Fixed plate between the reduction gear and the motor of a robot joint. All heights in mm from the gear flange's rear face, rearward positive.

- Gear flange: 142 across, with a centring recess 118 across and 2.3 deep. Ahead of it the gear's thin cup has an 80 bore.
- Twelve M5 screws on a 132 circle come from the front and end in this plate; twelve M4 between them pass through to the housing.
- Shaft bearing 40 × 52 × 7, from −3.1 to 3.9, held against 0.53 kN thrust by a ring with four M3 on a 62 circle.
- Shaft seal 45 × 62 × 8, from −14.7 to −6.7. Grease in front, dry motor behind.
- Housing: face at 13.5, spigot 121.93 by 3.5. Two 5 mm guide pins at radius 66, 7.5° and 202.5°, stand 30 out of this plate.
- Motor coils begin at 5.5, outside radius 45.
- Collision torque: 841 N·m through the clamped faces.
- 1,200 a year.

Bearing and gear must share an axis, so one piece carries both registers: a 117.99 mm pilot, 1.6 high, and the 52 mm bearing seat. It is turned from 6061-T6, then drilled.

The seal doesn't fit within the plate's thickness. It sits in a 72 mm snout that reaches into the gear's cup with 4 mm of room all round. A lip with a 49 mm bore separates seal from bearing and backs the outer ring.

The bearing seat is 6.8 deep for a 7 mm bearing, so the ring stands 0.2 proud and its retainer really clamps it.

The outer rim is 13.5 thick, all of it thread for the M5 screws. At 9 kN each and friction of 0.15 they hold 12 × 9,000 × 0.15 × 0.066 = 1,070 N·m. Inside the rim the floor drops to 3.7, which leaves 1.8 mm under the coils. A groove 2 wide and 1.15 deep takes a 1.5 mm O-ring against the gear flange.

The model, in CadQuery:

```python
"""Adapter plate. The solid's z = 0 is the gear flange's rear face, rearward positive. The Z_ constants are heights in the whole joint module, where that face lies at 50."""

import math
import cadquery as cq

FRAME_D = 142
Z_ADAPTER = 50
Z_HOUSING = 63.5
GROOVE = 1.2  # chamfer of the groove between housing and adapter plate
CLOSE_PLAY = 0.01
CLEAR = {3: 3.4, 4: 4.5, 5: 5.5}  # clearance holes
PITCH = {3: 0.5, 4: 0.7, 5: 0.8}
GUIDE_D = 5
GUIDE_IN = 10
GUIDE_SEAT_D = GUIDE_D - 0.02
GUIDE_DEPTH = GUIDE_IN + 0.5
CORD, SEAL_GROOVE_W, SEAL_GROOVE_T = 1.5, 2, 1.15  # O-ring cord and its face groove
HAT_PILOT_D = 118
MOUNT_PCD, MOUNT_N = 132, 12  # M5 holes for the link before, and as many M4 tie screws between them
FRONT_BEARING = (40, 52, 7)
MAIN_SEAL, Z_MAIN_SEAL = (45, 62, 8), 43.3  # DIN 3760; the height is that of its air side
Z_FRONT_BEARING = 46.9
Z_ROTOR_HUB = Z_FRONT_BEARING + FRONT_BEARING[2]
ADAPTER_HUB_D, Z_ADAPTER_HUB, HOUSING_PILOT_D, SHOULDER_D = 72, 35, 122, 49
RETAINER_PCD = 62
NIP = 0.2  # the front bearing stands proud of its seat, so that the retainer clamps it against the wave generator's thrust
Z_FLOOR = Z_ROTOR_HUB - NIP
GUIDE_ANGLES = (7.5, 202.5)  # not opposite, so that the housing goes on one way


def polar(radius, angle):
    return radius * math.cos(math.radians(angle)), radius * math.sin(math.radians(angle))


def circle_of(pcd, count, start=0):
    return [polar(pcd / 2, start + 360 * k / count) for k in range(count)]


MOUNT_HOLES, TIE_SCREWS = circle_of(MOUNT_PCD, MOUNT_N), circle_of(MOUNT_PCD, MOUNT_N, 180 / MOUNT_N)
RETAINER_SCREWS = circle_of(RETAINER_PCD, 4, 45)
GUIDES = [polar(MOUNT_PCD / 2, angle) for angle in GUIDE_ANGLES]
RETAINER_THREAD = 7


def section(origin, *corners):
    """Half section of a round piece as (radius, z) about its own origin, from (diameter, height in the module, chamfer) anticlockwise."""
    points, out = [cq.Vector(c[0] / 2, c[1] - origin) for c in corners], []
    for k, corner in enumerate(corners):
        here = points[k]
        if len(corner) > 2:
            out += [here + (points[j] - here).normalized() * corner[2] for j in (k - 1, (k + 1) % len(points))]
        else:
            out.append(here)
    return [(round(p.x, 4), round(p.y, 4)) for p in out]


def drilled_depth(m, thread):
    return thread + 2 * PITCH[m]


def oring_groove(bore):
    """Outer and inner diameter of the face groove for an O-ring of that bore."""
    return bore + CORD + SEAL_GROOVE_W, bore + CORD - SEAL_GROOVE_W


HAT_ORING, HAT_PILOT_H = 120, 1.6
ADAPTER = section(Z_ADAPTER, (MAIN_SEAL[1], Z_ADAPTER_HUB, 0.6), (ADAPTER_HUB_D, Z_ADAPTER_HUB, 0.5), (ADAPTER_HUB_D, Z_ADAPTER - HAT_PILOT_H),
                  (HAT_PILOT_D - CLOSE_PLAY, Z_ADAPTER - HAT_PILOT_H, 0.3), (HAT_PILOT_D - CLOSE_PLAY, Z_ADAPTER), (FRAME_D, Z_ADAPTER, 0.4), (FRAME_D, Z_HOUSING, GROOVE),
                  (HOUSING_PILOT_D, Z_HOUSING, 0.5), (HOUSING_PILOT_D, Z_FLOOR), (FRONT_BEARING[1], Z_FLOOR, 0.4), (FRONT_BEARING[1], Z_FRONT_BEARING),
                  (SHOULDER_D, Z_FRONT_BEARING), (SHOULDER_D, Z_MAIN_SEAL), (MAIN_SEAL[1], Z_MAIN_SEAL))

top = Z_HOUSING - Z_ADAPTER
groove_outer, groove_inner = oring_groove(HAT_ORING)

result = (
    cq.Workplane("XZ")
    .polyline(ADAPTER).close()
    .revolve(360, (0, 0, 0), (0, 1, 0))
    .copyWorkplane(cq.Workplane("XY", origin=(0, 0, top)))
    .pushPoints(MOUNT_HOLES).hole(5)
    .pushPoints(TIE_SCREWS).hole(CLEAR[4])
    .pushPoints(GUIDES).hole(GUIDE_SEAT_D, GUIDE_DEPTH)
    .copyWorkplane(cq.Workplane("XY", origin=(0, 0, Z_FLOOR - Z_ADAPTER)))
    .pushPoints(RETAINER_SCREWS).hole(3, RETAINER_THREAD)
    .pushPoints(RETAINER_SCREWS).hole(3 - PITCH[3], drilled_depth(3, RETAINER_THREAD))
    .copyWorkplane(cq.Workplane("XY"))
    .circle(groove_outer / 2).circle(groove_inner / 2)
    .cutBlind(SEAL_GROOVE_T)
)
```
